A brass bearing bush sits in a keyhole of a robot's front plate, and this part must stop it from sliding back out of its seat. With the bush's axis as datum, the plate has a 6.55 mm seat with a 5.5 mm slot open downward, and 2.2 mm holes at 20.5 mm to each side and 1 mm up; in front of the plate, the bush has a 5.4 mm neck that ends 1.3 mm out at a 6.5 mm shoulder, and a crank pin's head sweeps past 3.9 mm out, within a radius of 12.5 mm. Allow for 10 N along the axis from handling, indoors and near grease; 20,000 are needed a year, and the buyer must be able to fit it at home.

The bush can leave only by moving backward and then down through the slot. A flat plate behind its front shoulder blocks the first move. I blank it from 1.2 mm 5052-H32, which leaves 0.1 mm of play in the 1.3 mm neck.

Its notch is 5.5 mm wide and opens upward, against the keyhole's downward slot, so the two together enclose the neck. The 6.5 mm shoulder cannot pass it.

The body is a bar 9.5 mm wide with round ends and a 2.2 mm hole for an M2 screw at each end. The bar alone would leave only 1 mm of metal under the neck, so a boss of 6.5 mm radius bulges below it and makes that 3.75 mm. The notch's mouth is rounded by 0.8 mm, which helps it find the neck. A flat part also stays well clear of the crank pin's head.

The model, in build123d:

```python
"""Retainer. Its notch opens upward, takes the output bush by the neck and keeps it in the plate's seat.

The bush's axis is at CRANK, 66 mm below the origin; y points up, and z = 0 lies on the plate's front.
"""

from build123d import *

T = 1.2  # sheet thickness
M2_HOLE = 2.2
CRANK = (0, -66)
RETAINER_SCREW, RETAINER_W, RETAINER_BOSS_R = (20.5, -65), 9.5, 6.5
OUTPUT_NOTCH = 5.5


def nearest(shape, point):
    return shape.vertices().sort_by_distance((*point, 0))[0]


x, z = RETAINER_SCREW
with BuildPart() as retainer:
    with BuildSketch() as outline:
        with Locations((0, z)):
            SlotCenterToCenter(2 * x, RETAINER_W)
        with Locations(CRANK):
            Circle(RETAINER_BOSS_R)
        with Locations((0, CRANK[1] + 5)):
            SlotCenterToCenter(10, OUTPUT_NOTCH, rotation=90, mode=Mode.SUBTRACT)
        fillet([nearest(outline, (side * RETAINER_BOSS_R, z - RETAINER_W / 2)) for side in (-1, 1)], 3)
        with Locations((0, z + RETAINER_W / 2)):
            Rectangle(2 * RETAINER_BOSS_R, 2, align=(Align.CENTER, Align.MIN), mode=Mode.SUBTRACT)
        fillet([nearest(outline, (side * OUTPUT_NOTCH / 2, z + RETAINER_W / 2)) for side in (-1, 1)], 0.8)
        with Locations((x, z), (-x, z)):
            Circle(M2_HOLE / 2, mode=Mode.SUBTRACT)
    extrude(amount=T)

result = retainer.part
```
